In each pivot of a swinging linkage, two 6005 ball bearings (25 × 47 × 12 mm, inner ring 32 mm outside) sit against a shoulder 26 mm wide, bored 41 mm, and a part is needed to hold their inner rings the same distance apart on a 25 mm pin. M8 screws at the pin's ends clamp the whole stack with up to 16 kN, while the eye round it swings 70° about once a minute. Yearly need: 900.

The clamp force has to pass from one inner ring to the other without loading the balls, so the part is a plain tube exactly as long as the shoulder, 26 mm. I turn it from C45 bar and blacken it. The bore is 25.1 mm, which slides over the pin and leaves the bearings to do the locating. The outside is 31 mm, 1 mm under the inner ring, so the sleeve touches neither seal nor outer ring and stays 5 mm clear of the eye's bore all round. That leaves a section of 260 mm², and 16 kN gives 62 MPa. All edges have 0.5 mm chamfers. The end faces that remain, from 26.1 to 30 mm, see about 93 MPa, which C45 carries easily.

The part in build123d (millimetres):

```python
"""Pivot sleeve."""

from math import dist
from build123d import *

LEAD_IN = 0.5
BEARINGS = {6001: (12, 28, 8, 17.1), 7003: (17, 35, 10, 22.8), 6005: (25, 47, 12, 32), 6205: (25, 52, 15, 33.6)}
LINK_W = 50
PIN_D = 25


def outline(points, radius=0, rounded=None):
    """A polygon; the corners listed in rounded, or all, get the radius."""
    with BuildSketch() as sketch:
        with BuildLine():
            Polyline(*points, close=True)
        make_face()
        if radius:
            fillet([v for v in sketch.vertices() if any(dist((v.X, v.Y), p) < 0.01 for p in rounded or points)], radius)
    return sketch.sketch


def lathe_section(profile, edge=LEAD_IN):
    """Half the section of a turned piece from (diameter, z) corners, counter-clockwise; square outside corners are chamfered."""
    points, out = [(d / 2, z) for d, z in profile], []
    for a, p, b in zip(points[-1:] + points, points, points[1:] + points[:1]):
        (ux, uy), (vx, vy) = (((q[0] - p[0]) / dist(p, q), (q[1] - p[1]) / dist(p, q)) for q in (a, b))
        square = ux * vy - uy * vx < -0.999 and p[0] > 0 and min(dist(p, a), dist(p, b)) > 2.2 * edge > 0
        out += [(p[0] + edge * ux, p[1] + edge * uy), (p[0] + edge * vx, p[1] + edge * vy)] if square else [p]
    return outline(out)


def turned(profile, edge=LEAD_IN, mode=Mode.ADD):
    revolve(Plane.XZ * lathe_section(profile, edge), Axis.Z, mode=mode)


SPACER_BORE, SPACER_NOSE = PIN_D + 0.1, BEARINGS[6005][3] - 1
SLEEVE_HALF = LINK_W / 2 - BEARINGS[6005][2]
SLEEVE_PROFILE = [(SPACER_BORE, -SLEEVE_HALF), (SPACER_NOSE, -SLEEVE_HALF), (SPACER_NOSE, SLEEVE_HALF), (SPACER_BORE, SLEEVE_HALF)]
profile = SLEEVE_PROFILE
edge = LEAD_IN

with BuildPart() as part:
    turned(profile, edge)

result = part.part
```
